- The upright link of a palletizing robot; it leans forward and back and carries the upper arm. Datum: shoulder axis, x along the arm, z to the right.
- Left, at z −180: a reducer's output face, 270 mm across, with twelve M16 on a 224 mm circle, six on 175 mm, and two 12 mm dowels.
- Right: a roller bearing, 140 mm outside, from z 80 to 120, on the journal of a crank that turns beside the arm, from z 124 outward. Its outer ring must float. The crank moves the upper arm by a drive rod behind this link.
- Elbow axis at x 1,280: the upper arm's hub, 200 mm wide, turns between two taper roller bearings, 125 mm outside, set against shoulders at z ±118.
- The upper arm swings 70° either way from square, then meets bought buffers, 160 × 84 × 60 mm, that this part carries.
- The link itself leans 42° back and 85° forward. A degree further back, a lug on it meets the frame's buffer, 116 × 116 mm, 229 mm from the shoulder axis at z −120. A degree further forward, its front meets two dampers at x 255, z −72 and 52.
- Cables come up between the shoulder joints and leave on the left.
- Frame walls stand at z ±186.
- With the link upright, an 8 mm gauge pin through the left frame wall enters it at x 160, y 140.
- Drive torque peaks at 12.9 kN m.
- Hosed down daily. 300 a year.

Two feet at the bottom, a hollow shank and a fork at the top: this is a casting's shape. Shocks from buffers and emergency stops call for ductile iron. It is sand cast over one long core and another for the fork, with a loose piece on the pattern for the recess in its back, then milled from left and right.

The shank is a box of about 214 × 228 mm with walls near 13 mm, but only about 6 mm at the thinnest under the recess in its back. At the peak torque it sees under 25 MPa. A fork buffer strikes harder: its 220 kN, 0.38 m from the elbow, bends the shank with 84 kN m. It is weakest at the recess, where a section modulus of about 460 cm³ is left, and sees about 180 MPa there. Ductile iron yields from about 250 MPa, 1.4 times as much, so stiffness still sets the section. The hollow also leads the cables up, and they leave by a 190 × 70 mm window in the left wall.

The ears run from z 104 to 160 on each side, which gives the bearing cups and their seals full seats. The fork's slot is shaped to the upper arm's swing. The buffers sit in pockets inside it, with thicker walls behind them. The right bore is 5 mm deeper than the bearing, so the ring can float.

CAD program (build123d, mm):

```python
"""Lower arm."""

import math
from bisect import bisect
from typing import NamedTuple
from build123d import *

RIGHT = (0, 0, 1)
LEFT = (0, 0, -1)
PITCH = {3: 0.5, 4: 0.7, 5: 0.8, 6: 1, 8: 1.25, 10: 1.5, 12: 1.75, 16: 2, 20: 2.5, 24: 3}
DRAFT = 2  # degrees, on all castings
LEAD_IN = 0.8  # chamfer at seats and shaft ends
CUP = 0.04  # the bore for an outer ring is so much under size, P7
TOOLING_HOLE = 8.5  # holes by which castings are screwed to the machine's table


class Pad(NamedTuple):
    """A raised face of a casting that is milled flat; size is a diameter, or length and width."""
    at: tuple
    out: tuple
    size: float | tuple
    rise: float = 12


class Bore(NamedTuple):
    """A seat: steps of (diameter, depth) from its mouth inward; the first `fits` of them are finished to size, behind a lead-in of that cone angle."""
    at: tuple
    out: tuple
    steps: list
    fits: int = 1
    cone: int = 90


class Holes(NamedTuple):
    """Drilled holes; with a pitch they are tapped to the depth."""
    spots: list
    out: tuple
    d: float
    depth: float
    pitch: float = 0
    through: bool = False
    reamed: bool = False


class Taper(NamedTuple):
    """A taper roller bearing; width is taken over both rings."""
    name: str
    bore: float
    outside: float
    width: float
    cone_width: float
    cup_width: float
    roller: float
    rollers: int
    grams: tuple


class Reducer(NamedTuple):
    """A two-stage cycloidal reducer along z, its output face at z = 0; `long` scales its lengths."""
    flange: float
    body: float
    carrier: float
    long: float
    pin_circle: float
    pin: float
    throw: float
    crank_circle: float
    spur: float
    journal: float
    hole: float
    case_circle: float
    case_screws: int
    case_m: int
    out_circle: float
    out_spread: tuple
    out_m: int


def tapped(spots, out, m, depth, through=False):
    return Holes(spots, out, m, depth, PITCH[m], through)


def polar(length, angle, z=0):
    return Vector(length * math.cos(math.radians(angle)), length * math.sin(math.radians(angle)), z)


def ring(d, angles, z=0):
    """Places on a circle; a count gives them evenly, half a step off the x axis."""
    angles = [360 * (k + 0.5) / angles for k in range(angles)] if isinstance(angles, int) else angles
    return [Pos(polar(d / 2, a, z)) for a in angles]


def grid(xs, ys, z=0):
    return [Pos(x, y, z) for x in xs for y in ys]


def spots(places, on=Location()):
    return [(on * place).position for place in places]


FLIP = Rot(180, 0, 0)
UPRIGHT = Rot(-90, 0, 0)
LOWER_ARM = 1280
ELBOW_BEARING = Taper("30214", 70, 125, 26.25, 24, 21, 12.9, 20, (412, 838))
CRANK_BEARING = (80, 140, 40)
EAR_SEAL = (80, 100, 10)
ARM_REDUCER = Reducer(370, 310, 270, 1, 280, 9, 1.8, 147.5, 115, 30, 22, 342, 18, 12, 224, (-19.5, -6.5, 6.5, 19.5), 16)
HUB_DOWELS, HUB_DOWEL = ring(ARM_REDUCER.out_circle, (120, 240)), (12, 30)
HUB_INNER_ROW = 175, (-8, 8)  # a second circle of screws, their heads clear of the spur gears' tips


def out_rows(unit):
    return [(unit.out_circle, unit.out_spread)] + [HUB_INNER_ROW] * (unit is ARM_REDUCER)


def out_ring(unit, z=0):
    return [at for circle, spread in out_rows(unit) for at in ring(circle, [post + a for post in (60, 180, 300) for a in spread], z)]


HUB_FACE = 180  # where the shoulder reducers meet lower arm and crank
EAR_IN = 104
EAR_FACE = 160
EAR_SHOULDER = 118
BEARING_BOSS = (95, 68)
AXIS_2_RANGE = (-42, 85)
OVERRUN = 1
DAMPER_SCREWS = grid((-36, 36), (0,))
BUFFER = (116, 116, 60)  # on the frame: it takes up 2 kJ in 20 mm, at 220 kN; loaded and at full speed, this arm brings up to 1.9 kJ and the upper arm 1.4
LUG_ANGLE = 90 + AXIS_2_RANGE[0] - OVERRUN  # of the lower arm's stop lug, whose face then lies level
GAUGE_PIN, GAUGE_DEPTH = 8, 12
ARM_GAUGE = Vector(160, 140)
LOWER_ARM_ROWS = [(0, -142, 142, -168, 114, 26), (120, -146, 128, -168, 114, 26), (260, -146, 96, -140, 114, 30), (420, -140, 74, -114, 114, 34), (700, -130, 62, -112, 112, 36),
                  (920, -120, 60, -112, 112, 36), (1010, -114, 60, -112, 112, 36)]
FORK_HEAD_ROWS = [(955, -110, 54, -104, 104, 34), (995, -122, 72, -149, 149, 24), (1280, -89, 89, -149, 149, 22)]  # it stands out from the shank in a sharp step
LOWER_ARM_ROOM = [(170, -116, 100, -100, 80, 20), (280, -116, 78, -100, 88, 20), (420, -127, 61, -100, 100, 22), (600, -121, 53, -99, 99, 24), (680, -106, 50, -99, 99, 24), (760, -66, 47, -99, 99, 24),
                  (820, -34, 42, -99, 99, 22), (860, -16, 24, -97, 97, 12)]  # the walls thicken under the buffers
FOOT_R, FOOT_SIDES, FOOT_GAP, FOOT_GAP_END, FOOT_FACE, EAR_R, EAR_SIDE = 150, (-174, 119), (-104, 84), 215, 123, 95, 154
CROTCH = [(1400, -160), (650, -160), (1066, 2), (862, 86), (1400, 160)]  # clears the upper arm at both ends of its swing, with the buffers squeezed
CROTCH_HALF, EAR_ROOT = 92, 1040
LOWER_ARM_WINDOW = (470, -35, 190, 70)  # where the harness comes out on the left
LOWER_ARM_CLIPS = [Pos(180, 0, FOOT_GAP[0]), Pos(680, -55, -117) * FLIP, Pos(880, 5, -117) * FLIP]
FORK_BUFFER = (160, 84, BUFFER[2])  # as much polyurethane as in the frame's buffer, lying across inside the fork
FOLD_STOP, BUFFER_POCKET = 70.5, 4  # the upper arm meets a buffer so many degrees from square; the room round a buffer in its seat


def buffer_seat(fold, face, looks):
    """On the lower arm, under the buffer that a face of the upper arm meets: the blow then passes by the drive rod."""
    return Pos(LOWER_ARM, 0) * Rot(0, 0, -90 - fold) * Pos(face) * Rot(0, 0, looks + 90) * UPRIGHT * Pos(0, 0, -FORK_BUFFER[2]) * Rot(0, 0, 90)


FOLDED_FACE, STRETCHED_FACE = ((380, -32), -85.5), ((-300, -37), -92)  # under the upper arm's shank and tail: place and direction
LOWER_ARM_BUFFERS = [buffer_seat(FOLD_STOP, *FOLDED_FACE), buffer_seat(-FOLD_STOP, *STRETCHED_FACE)]
STOP_LUG = [polar(115, LUG_ANGLE - 3), (228, 72), (230, 176), polar(290, LUG_ANGLE - 2)]  # a web on the left foot
LUG_FACE, LUG_SIDES = (136, 44, 6, (229, -22)), (-62, -178)  # the plate on it that meets the buffer: length, thickness, corners, middle
BACK_RECESS = Pos(690, 56, -52) * UPRIGHT, (90, 52)
LOWER_ARM_TOOLING, HUB_RECESS = [(190, -95), (190, 65), (790, -35)], (138, 28)  # the recess: diameter, depth
FLANK_RECESS = 5
SLOPE = math.tan(math.radians(DRAFT))


def row_at(rows, x):
    """The row at x, on curves that pass through the given rows and never overshoot them."""
    rates = [[(v - u) / (b[0] - a[0]) for u, v in zip(a, b)] for a, b in zip(rows, rows[1:])]
    slopes = [rates[0], *([2 * p * q / (p + q) if p * q > 0 else 0 for p, q in zip(a, b)] for a, b in zip(rates, rates[1:])), rates[-1]]
    k = min(max(bisect([r[0] for r in rows], x) - 1, 0), len(rows) - 2)
    h = rows[k + 1][0] - rows[k][0]
    t = (x - rows[k][0]) / h
    return [(1 + 2 * t) * (1 - t) ** 2 * a + t * (1 - t) ** 2 * h * p + t * t * (3 - 2 * t) * b + t * t * (t - 1) * h * q for a, b, p, q in zip(rows[k], rows[k + 1], slopes[k], slopes[k + 1])]


def through_sections(rows, wall=0, ruled=False):
    """A body through one rounded section for each row, drafted both ways from z = 0; with a wall, the room inside it."""
    with BuildPart() as body:
        for x, y0, y1, z0, z1, radius in rows:
            y0, y1, z0, z1 = y0 + wall, y1 - wall, z0 + wall, z1 - wall
            with BuildSketch(Plane.YZ.offset(x)) as section:
                Polygon((y1, 0), (y1 - SLOPE * z1, z1), (y0 + SLOPE * z1, z1), (y0, 0), (y0 - SLOPE * z0, z0), (y1 + SLOPE * z0, z0), align=None)
                fillet([v for v in section.vertices() if abs(v.Y) > 1], max(radius - wall, 6))
        loft(ruled=ruled)
    return body.part


def lofted(rows, wall=0, span=None, step=32):
    """A smooth body, through sections at even steps."""
    x0, x1 = span or (rows[0][0], rows[-1][0])
    count = max(round((x1 - x0) / step), 4)
    return through_sections([row_at(rows, x0 + (x1 - x0) * k / count) for k in range(count + 1)], wall)


def barrel(at, radius, z0, z1, edge, parting=0):
    """A round boss along z with rounded rims, widest at the parting."""
    with BuildPart() as boss:
        with BuildSketch(Plane((*tuple(at)[:2], 0), x_dir=(1, 0, 0), z_dir=(0, -1, 0))) as half:
            Polygon((0, z0), (radius - SLOPE * (parting - z0), z0), (radius, parting), (radius - SLOPE * (z1 - parting), z1), (0, z1), align=None)
            fillet([v for v in half.vertices() if v.X > 1 and abs(v.Y - parting) > 0.01], edge)
        revolve(axis=Axis((*tuple(at)[:2], 0), (0, 0, 1)))
    return boss.part


def slab(outline, z0, z1, edge=0, draft=DRAFT):
    """The outline drawn from z0 to z1 with draft, its far rim rounded."""
    with BuildPart() as block:
        with BuildSketch():
            add(outline)
        extrude(amount=abs(z1 - z0), taper=draft)
        if edge:
            fillet(block.faces().sort_by(Axis.Z)[-1].edges(), edge)
        if z1 < z0:
            mirror(about=Plane.XY, mode=Mode.REPLACE)
    return Pos(0, 0, z0) * block.part


def rounded(corners, radius):
    """A polygon with rounded corners; a corner may give its own radius as a third number."""
    with BuildSketch() as outline:
        with BuildLine():
            Polyline(*[tuple(c)[:2] for c in corners], close=True)
        make_face()
        for x, y, *own in corners:
            if (own or [radius])[0]:
                fillet(outline.vertices().sort_by_distance((x, y, 0))[0], (own or [radius])[0])
    return outline.sketch


def plate_outline(length, width, radius, at=(0, 0)):
    return rounded([(at[0] + i * length / 2, at[1] + j * width / 2) for i, j in ((-1, -1), (1, -1), (1, 1), (-1, 1))], radius)


def revolved(points):
    """A body of revolution about z from (radius, z) points."""
    with BuildPart() as body:
        with BuildSketch(Plane.XZ):
            with BuildLine():
                Polyline(*points, close=True)
            make_face()
        revolve(axis=Axis.Z)
    return body.part


def facing(at, out):
    return Location(Plane(at, x_dir=(0, 0, 1) if out[0] else (1, 0, 0), z_dir=out))


def pad_body(pad, stock=0):
    grow = SLOPE * pad.rise
    if isinstance(pad.size, tuple):
        return facing(pad.at, pad.out) * slab(plate_outline(pad.size[0] + 2 * grow, pad.size[1] + 2 * grow, 13), -pad.rise, stock)
    return facing(pad.at, pad.out) * revolved([(0, -pad.rise), (pad.size / 2 + grow, -pad.rise), (pad.size / 2 - SLOPE * stock, stock), (0, stock)])


def drill_size(holes):
    """Diameter and depth of the drilled hole: a tap drill goes three pitches beyond the thread."""
    return round(holes.d - holes.pitch - 0.3 * holes.reamed + 0.001, 1), holes.depth + (1 if holes.through else 3 * holes.pitch + 2 * holes.reamed)


def machine(cuts):
    """Takes the seats and holes of a list out of the part that is being built."""
    for cut in cuts:
        if isinstance(cut, Bore):
            mouth, lead, flare = cut.steps[0][0] / 2, LEAD_IN * bool(cut.fits), math.tan(math.radians(cut.cone / 2))
            tops = [lead / flare, *(depth for _, depth in cut.steps)]
            walls = [p for (d, depth), top in zip(cut.steps, tops) for p in ((d / 2, -top), (d / 2, -depth))]
            add(facing(cut.at, cut.out) * revolved([(0, 1), (mouth + lead + flare * bool(lead), 1), *walls, (0, -tops[-1])]), mode=Mode.SUBTRACT)
        elif isinstance(cut, Holes):
            d, deep = drill_size(cut)
            thread = [(cut.d / 2, -cut.depth), (d / 2, -cut.depth)] if d < cut.d else []
            end = [(cut.d / 2, -deep), (0, -deep)] if cut.through else [*thread, (d / 2, -deep), (0, -deep - 0.3 * d)]
            hole = revolved([(0, 1), (cut.d / 2, 1), *end])
            add([facing(at, cut.out) * hole for at in cut.spots], mode=Mode.SUBTRACT)


def pads(cuts, stock):
    return [pad_body(cut, stock) for cut in cuts if isinstance(cut, Pad)]


def window(x, y, length, width, z0, z1):
    """A cored opening with round ends."""
    with BuildPart() as opening:
        with BuildSketch(Plane.XY.offset(min(z0, z1))):
            with Locations((x, y)):
                SlotOverall(length, width)
        extrude(amount=abs(z1 - z0))
    return opening.part


def gap(x0, x1, z0, z1, radius, reach=200):
    """The room between the prongs of a fork, open along y."""
    with BuildPart() as room:
        with BuildSketch(Plane.XZ):
            add(plate_outline(x1 - x0, z1 - z0, radius, ((x0 + x1) / 2, (z0 + z1) / 2)))
        extrude(amount=reach, both=True)
    return room.part


def prism(outline, half, edge=0):
    """A cored room of that outline, between -half and half."""
    with BuildPart() as room:
        with BuildSketch(Plane.XY.offset(-half)):
            add(outline)
        extrude(amount=2 * half)
        if edge:
            fillet([e for f in room.faces().filter_by(Plane.XY) for e in f.edges()], edge)
    return room.part


def at_side(point, z):
    """A place on a side face, and the way out of that face."""
    return (*tuple(point)[:2], z), RIGHT if z > 0 else LEFT


def gauge_hole(at, out, through=0):
    return Holes([at], out, GAUGE_PIN, through or GAUGE_DEPTH, through=bool(through), reamed=True)


def damper_threads(seat):
    return tapped(spots(DAMPER_SCREWS, seat), tuple(round(v, 6) for v in Plane(seat).z_dir), 8, 18)


def jig_cuts(groups):
    """Holes as the jig makes them: its reamers go to the bottom of blind ones."""
    return groups + [Bore(at, holes.out, [(holes.d, drill_size(holes)[1])], 0) for holes in groups if holes.reamed and not holes.through for at in holes.spots]


def recess(outline, floor, depth, slope=1):
    """A shallow cast panel with sloping sides, from its floor outward; the depth is negative on a left face."""
    with BuildPart() as room:
        with BuildSketch(Plane.XY.offset(floor)):
            add(outline)
        with BuildSketch(Plane.XY.offset(floor + 1.5 * depth)):
            add(outline)
            offset(amount=1.5 * slope * abs(depth))
        loft(ruled=True)
    return room.part


EAR_COVER_D = 164
EAR_COVER_CIRCLE = 147


def clip_seats(places):
    return [*(Pad(at, LEFT, 34, 14) for at in spots(places)), *(tapped([at], LEFT, 6, 12) for at in spots(places))]


LOWER_ARM_CUTS = [
    Pad((0, 0, -HUB_FACE), LEFT, ARM_REDUCER.carrier),
    tapped(spots(out_ring(ARM_REDUCER, -HUB_FACE)), LEFT, 16, 36),
    Holes(spots(HUB_DOWELS, Pos(0, 0, -HUB_FACE)), LEFT, HUB_DOWEL[0], 18, reamed=True),
    Pad((0, 0, FOOT_FACE), RIGHT, 180),
    Bore((0, 0, FOOT_FACE), RIGHT, [(CRANK_BEARING[1], CRANK_BEARING[2] + 5), (CRANK_BEARING[1] - 12, FOOT_FACE - BEARING_BOSS[1] + 1)]),  # the outer ring floats, as the reducers locate arm and crank
    *[cut for z in (EAR_FACE, -EAR_FACE) for at, out in [at_side((LOWER_ARM, 0), z)] for cut in (
        Pad(at, out, EAR_COVER_D),
        Bore(at, out, [(ELBOW_BEARING.outside - CUP, EAR_FACE - EAR_SHOULDER), (EAR_SEAL[1], EAR_FACE - EAR_IN + 1)], 2),
        tapped(spots(ring(EAR_COVER_CIRCLE, 6), Pos(at)), out, 6, 14))],
    *clip_seats(LOWER_ARM_CLIPS[1:]),
    gauge_hole(*at_side(ARM_GAUGE, LUG_SIDES[1])),
]
LOWER_ARM_JIG_HOLES = [
    *[Holes([(x, y, z)], RIGHT if z > 0 else LEFT, TOOLING_HOLE, 58, through=True) for x, y in LOWER_ARM_TOOLING for z in (round(1.02 * face) for face in row_at(LOWER_ARM_ROWS, x)[3:5])],
    tapped(spots(LOWER_ARM_CLIPS[:1]), RIGHT, 6, 14), *[damper_threads(seat) for seat in LOWER_ARM_BUFFERS],
]


def lug_plate():
    return Rot(0, 0, LUG_ANGLE) * slab(plate_outline(*LUG_FACE), *LUG_SIDES, 2)


def lower_arm_skin(stock=0):
    with BuildPart() as skin:
        add(lofted(LOWER_ARM_ROWS))
        add(through_sections(FORK_HEAD_ROWS, ruled=True))
        add([barrel((0, 0), FOOT_R, *FOOT_SIDES, 8), barrel((LOWER_ARM, 0), EAR_R, -EAR_SIDE, EAR_SIDE, 6)])
        add([slab(rounded([tuple(corner)[:2] for corner in STOP_LUG], 10), FOOT_GAP[0] - 8, FOOT_SIDES[0] + 2, 5), lug_plate()])
        add(BACK_RECESS[0] * recess(plate_outline(*BACK_RECESS[1], 6), 0, FLANK_RECESS), mode=Mode.SUBTRACT)
        add(pads(LOWER_ARM_CUTS, stock))
        add(barrel((0, 0), HUB_RECESS[0] / 2, -HUB_FACE - 30, HUB_RECESS[1] - HUB_FACE, 10, -HUB_FACE - 10), mode=Mode.SUBTRACT)
    return skin.part


def lower_arm_rooms():
    """The hollow that leads the harness up from between the feet, and the fork for the upper arm."""
    feet = gap(-FOOT_R - 30, FOOT_GAP_END, *FOOT_GAP, 16, FOOT_R + 15) - lug_plate() - barrel((0, 0), *BEARING_BOSS, FOOT_SIDES[1], 6, FOOT_GAP[1] + 10)
    pocket = recess(plate_outline(*(side + 2 * BUFFER_POCKET for side in FORK_BUFFER[:2]), 12), 0, 36, 0.04)
    return [lofted(LOWER_ARM_ROOM), feet, window(*LOWER_ARM_WINDOW, -145, -80),
            prism(rounded(CROTCH, 25), CROTCH_HALF, 10), *(seat * pocket for seat in LOWER_ARM_BUFFERS), gap(EAR_ROOT, LOWER_ARM + EAR_R + 30, -EAR_IN, EAR_IN, 10, 150)]


with BuildPart() as arm:
    add(lower_arm_skin())
    for room in lower_arm_rooms():
        add(room, mode=Mode.SUBTRACT)
    machine(LOWER_ARM_CUTS + jig_cuts(LOWER_ARM_JIG_HOLES))

result = arm.part
```
